This plate closes one side of a loader column's head and carries three shaft ends. Measure from the column's front face and from the top edge of the thin side wall below, on which it stands. The column is 440 mm deep there, and its head is 376 mm high.

The front idler shaft, 50 mm thick, is at 135 / 215 and pushes back and down with about 9 kN. The drive shaft, 55 mm, is at 280 / 240 with about 5.5 kN; it slides in through this plate with its sprocket keys fitted, which stand 4 mm out of it. A lightly loaded idler, also 50 mm, is at 280 / 75. All three run in flange bearings on the outside. Each idler's has two M12 bolts 130 mm apart, in a level line; the drive's has four on a 101.5 mm square. Once the column is welded, nobody reaches the inside easily. A sheet cover lies on the top edge and must come off for service. We need 60 a year.

Since the inside can't be reached, the bearing bolts need threads in the plate itself. That sets the thickness: 12 mm of S235 gives an M12 thread one diameter of length, with no nuts. The plate also spreads the 9 kN of the front idler along the thin wall below.

The outline is a plain rectangle of 440 x 376 mm, cut by laser. The shaft holes are only passages, because the flange bearings do the locating: 54 mm for the 50 mm idlers and 67 mm for the drive shaft, whose keys need 65 mm to pass. The eight M12 holes are drilled and tapped after welding, so that weld shrinkage can't shift the bearings against each other.

Two blind M5 threads, 12 mm deep, go into the top edge 35 and 405 mm from the front. They hold the cover, and the 12 mm edge is wide enough for them.

The model, in build123d:

```python
"""Bearing plate. x counts from the loader's swing axis and z from the floor, so the brief's datum lies at x = 225, z = 2320; y = 0 is the middle of the plate's thickness."""

from build123d import *

NZ = (0, 0, -1)
SIDES = (-1, 1)
PITCH = {5: 0.8, 6: 1, 8: 1.25, 10: 1.5, 12: 1.75, 16: 2, 20: 2.5}
CLEAR = {4: 4.5, 5: 5.5, 6: 6.6, 8: 9, 10: 11, 12: 13.5, 16: 17.5, 20: 21}
LIFT_UP = 560
LIFT_FLOOR = 920
COL_FRONT, COL_BACK, COL_HALF, COL_TOP = 225, 665, 190, 2696
HEAD_PLATE = 12
HEAD_PLATE_Z = 2320
TOP_SCREWS = [(x, s * (COL_HALF - HEAD_PLATE / 2)) for x in (260, 630) for s in SIDES]
LIMIT_X = 275
LIMIT_EARLY = 25
LIMIT_SCREWS = [(0, s * 20) for s in SIDES]
DOG_Z = (1760, 1880)
LIMIT_Z = (DOG_Z[0] - LIFT_FLOOR + LIMIT_EARLY, DOG_Z[1] + LIFT_UP - LIMIT_EARLY)
FRONT_IDLER = (360, 2535)
DRIVE_AXIS = (505, 2560)
SNUB_IDLER = (505, 2395)
SHAFT_D = 50
DRIVE_D = 55
FLANGE_40 = (40, [(50.75 * i, 50.75 * j) for i in SIDES for j in SIDES], 12, 13, 94, 36, 53, 48)
FLANGE_35 = (35, [(65 * i, 0) for i in SIDES], 12, 15, 86, 34, 47, 45)
FLANGE_55 = (55, [(65 * i, 65 * j) for i in SIDES for j in SIDES], 16, 18, 122, 43, 70, 58)


def bosses(d, length, starts, way, mode=Mode.ADD):
    with Locations(*[Plane(p, z_dir=way) for p in starts]):
        Cylinder(d / 2, length, align=(Align.CENTER, Align.CENTER, Align.MIN), mode=mode)


def holes(d, depth, starts, way):
    bosses(d, depth, starts, way, Mode.SUBTRACT)


def blind_threads(d, depth, starts, way):
    """Tapped holes, drilled three pitches deeper."""
    holes(d, depth, starts, way)
    holes(d - PITCH[d], depth + 3 * PITCH[d], starts, way)


def circles(d, centres):
    """Round holes in the open sketch."""
    with Locations(*centres):
        Circle(d / 2, mode=Mode.SUBTRACT)


def outline(*points, mode=Mode.ADD):
    Polygon(*points, align=None, mode=mode)


def span(x, y, mode=Mode.ADD):
    """A rectangle between the limits x and y, in the open sketch."""
    outline((x[0], y[0]), (x[1], y[0]), (x[1], y[1]), (x[0], y[1]), mode=mode)


def around(centre, pattern):
    return [(centre[0] + u, centre[1] + v) for u, v in pattern]


def upright(thickness):
    """The sketch plane of a plate that stands along x, centred on y = 0."""
    return Plane.XZ.offset(-thickness / 2)


side = 1

with BuildPart() as plate:
    with BuildSketch(upright(HEAD_PLATE)):
        span((COL_FRONT, COL_BACK), (HEAD_PLATE_Z, COL_TOP))
        circles(SHAFT_D + 4, [FRONT_IDLER, SNUB_IDLER])
        circles(DRIVE_D + 12, [DRIVE_AXIS])
        circles(FLANGE_35[2], around(FRONT_IDLER, FLANGE_35[1]) + around(SNUB_IDLER, FLANGE_35[1]))
        if side > 0:
            circles(FLANGE_40[2], around(DRIVE_AXIS, FLANGE_40[1]))
        else:
            circles(CLEAR[FLANGE_55[2]], around(DRIVE_AXIS, FLANGE_55[1]))
            circles(5, around((LIMIT_X, LIMIT_Z[1]), LIMIT_SCREWS))
    extrude(amount=HEAD_PLATE)
    blind_threads(5, 12, [(x, 0, COL_TOP) for x, y in TOP_SCREWS if y > 0], NZ)

result = plate.part
```
